- Hangs under the middle of a tow tractor's bumper and pushes loose strapping and bits of wood aside, ahead of the steered wheels.
- Should cover the middle 300 mm and catch whatever stands 20 or more above the floor.
- Heights are from the floor. Behind it: a steel angle, upright face down to 64, with M5 threads at 76 high, one in the middle and one 130 to each side. The angle's other leg runs back from its top, 90 to 94 high; two M6 screws from below hold it under the bumper's plate.
- In front: a 3 mm steel strip, 64 to 88 high, with holes for the same screws. The bumper's rail, 64 to 94 high, stands 17 ahead of the strip.
- The tractor takes 5 % ramps with its front wheels 350 behind this part, and crosses door sills.
- Sun, frost, constant rubbing.
- 100 a year.

At the foot of a 5 % ramp the floor rises 350 × 0.05 = 17.5 mm before the wheels get there, more than the 15 mm gap that I leave. The part will touch, so it has to give way and come back. Steel would bend or dig in.

It is a flap of 6 mm EPDM sheet, which stands sunlight and frost. It is cut flat, 310 wide and 73 high, from 15 to 88 above the floor. The upper 24 mm lie between angle and strip; the 49 mm below hang free and can fold back under the nose.

Three 5.5 mm holes take the M5 screws. The strip spreads their grip over the full width, so the rubber doesn't tear out at the holes.

The lower corners have a radius of 15, so they don't catch on a sill's edge. When it has worn down, the angle comes off first, with strip and flap, by its two M6 screws from below: the bumper's rail, 17 mm ahead of the strip, leaves no room to undo the M5 screws in place. Then these three release the flap.

The part in CadQuery (millimetres):

```python
"""Bumper tab."""

import cadquery as cq

CLEAR = {3: 3.4, 4: 4.5, 5: 5.5, 6: 6.6, 8: 9, 10: 11, 12: 13.5, 16: 17.5}  # clearance holes

TAB_Y, TAB_HALF, TAB_Z, TAB_T = -1465, 155, 15, 6  # a rubber flap, which folds back on ramps and sills
TAB_STRIP_Z = (64, 88)
FLAP_SCREWS = [(x, 0) for x in (-130, 0, 130)]

top = TAB_STRIP_Z[1]
tab = (
    cq.Workplane("XZ", origin=(0, TAB_Y + TAB_T, TAB_Z))
    .box(2 * TAB_HALF, top - TAB_Z, TAB_T, centered=(True, False, False))
    .edges("|Y")
    .edges("<Z")
    .fillet(15)
    .faces("<Y")
    .workplane(origin=(0, TAB_Y, sum(TAB_STRIP_Z) / 2))
    .pushPoints(FLAP_SCREWS)
    .hole(CLEAR[5])
)

result = tab
```
